This is the bottom of a flameproof box that holds the electronics of a mine robot. If gas explodes inside, it must hold; the proof test is 1 MPa. The datum is the box's centre.

- Walls of structural steel, 10 mm thick, stand on it: 430 × 350 mm outside. They are joined to it gas-tight.
- The hull's belly lies flat beneath, with 9 mm holes for M8 screws from below at x ±190, y ±188.
- An aluminium equipment tray, 6 mm thick, lies on top. Its M4 × 10 screws are at x ±185, y -22 and 150; x 12, y 150; x 108, y -92. The motor drivers' heat must pass through to the hull.
- Room in the hull: 500 × 424 mm.

No hole may open a path out of the box. 50 a year.

Strength under 1 MPa sets the plate. Between the walls it spans 410 × 330 mm. At 12 mm it bears about 0.39 × 1 × 330² / 12² = 295 MPa, so I take S355, which also welds to the walls. It is cut by laser, then drilled and tapped.

The plate reaches 7 mm past the walls, a ledge for the outer weld. Only at the four corners does it run out to y ±200, as ears for the M8 threads. These lie outside the walls, so the mounting screws never enter the box.

The tray's M4 holes are blind: 6 mm of thread, with more than 3 mm of steel left under the drill point. The tray's seat is phosphated and kept free of paint, so heat passes through paste into the plate and on to the belly.

CAD program (CadQuery, mm):

```python
"""Control box floor."""

import cadquery as cq

SIDES = (1, -1)  # left, right
PITCH = {3: 0.5, 4: 0.7, 5: 0.8, 6: 1.0, 8: 1.25, 10: 1.5, 12: 1.75, 16: 2.0}  # metric coarse


def corners(dx, dy, about=(0, 0)):
    return [(about[0] + a * dx, about[1] + b * dy) for a, b in ((1, 1), (-1, 1), (-1, -1), (1, -1))]


BOX_X = 215
BOX_Y = 175
BOX_FLANGE = (480, 400)
BOX_LEDGE = 7
BOX_FLOOR_T = 12
BOX_FEET = corners(190, 188)
TRAY_SCREWS = [(s * 185, y) for s in SIDES for y in (-22, 150)] + [(12, 150), (108, -92)]


def oblong(w, h, r, t):
    return cq.Workplane("XY").rect(w, h).extrude(t).edges("|Z").fillet(r)


def tap(body, d, spots, depth, z):
    """Blind tapped holes, with the core hole's run-out and point."""
    core, end = (d - PITCH[d]) / 2, -depth - 2.5 * PITCH[d]
    hole = (
        cq.Workplane("XZ")
        .polyline([(0, 0), (d / 2, 0), (d / 2, -depth), (core, -depth), (core, end), (0, end - 0.6 * core)])
        .close()
        .revolve(360, (0, 0), (0, 1))
    )
    for x, y in spots:
        body = body.cut(hole.translate((x, y, z)))
    return body


def box_floor(screws=()):
    floor = oblong(2 * (BOX_X + BOX_LEDGE), BOX_FLANGE[1], 8, BOX_FLOOR_T)
    notch = oblong(2 * BOX_FEET[0][0] - 36, 60, 10, BOX_FLOOR_T)
    for s in SIDES:
        floor = floor.cut(notch.translate((0, s * (BOX_Y + BOX_LEDGE + 30), 0)))
    floor = floor.cut(cq.Workplane("XY").pushPoints(BOX_FEET).circle(8 / 2).extrude(BOX_FLOOR_T))
    if screws:
        floor = tap(floor, 4, screws, 6, BOX_FLOOR_T)  # blind, over 3 mm of steel
    return floor


result = box_floor(TRAY_SCREWS)
```
